Requirements for the plate that carries a percussion unit at the bottom of a breaker box:
- It is welded inside four walls that leave 433 x 382 mm clear.
- Below it, a floor block supports it at each end of the 433 mm length. The two blocks stand 170 mm apart and leave a round space of 356 mm diameter on the tool axis.
- On it lies a plastic buffer of 370 x 350 mm with a 230 mm hole, and on that the unit.
- The 180 mm tool passes through the middle. Guide bushes of 220 mm diameter are fitted and replaced from below, through the same hole.
- Load: the unit's weight, under 2.5 t, and a peak of about 450 kN from a blank blow, spread by the buffer.
- Grit and water reach it.
- 150 a year.

This is a plain plate whose thickness is the real choice. The blank blow puts 450 kN on the buffer's 88,000 mm², or 5.1 MPa. The plate overhangs furthest between the floor blocks, where only the side wall holds it: (382 - 230) / 2 = 76 mm. Taken as a strip held at the wall, it sees 5.1 x 76² / 2 = 14,700 Nmm per mm of width. At 38.1 mm thick this gives 61 MPa, well below S355's yield. The weld's life under repeated blows is to be tested.

The hole is 230 mm, so a 220 mm bush passes with 5 mm all round, and its edge lines up with the buffer's. A smaller hole would mean lifting the whole unit out to change a bush.

The outline fills the clear space between the walls, so it also squares up the box for welding. It is plasma cut, since nothing runs in the hole and no edge needs machining, and painted with the box.

The model, in OpenSCAD:

```openscad
// Seat plate.

$fn = 96;

WALL_T = 25.4;
WALL_X = 242;
SIDE_T = 19.05;
SIDE_Y = 210;
INNER_X = WALL_X - WALL_T;
INNER_Y = SIDE_Y - SIDE_T;
SEAT_T = 38.1;
SEAT_HOLE = 230;

linear_extrude(SEAT_T)
    difference() {
        square([2 * INNER_X, 2 * INNER_Y], center = true);
        circle(d = SEAT_HOLE, $fn = 256);
    }
```
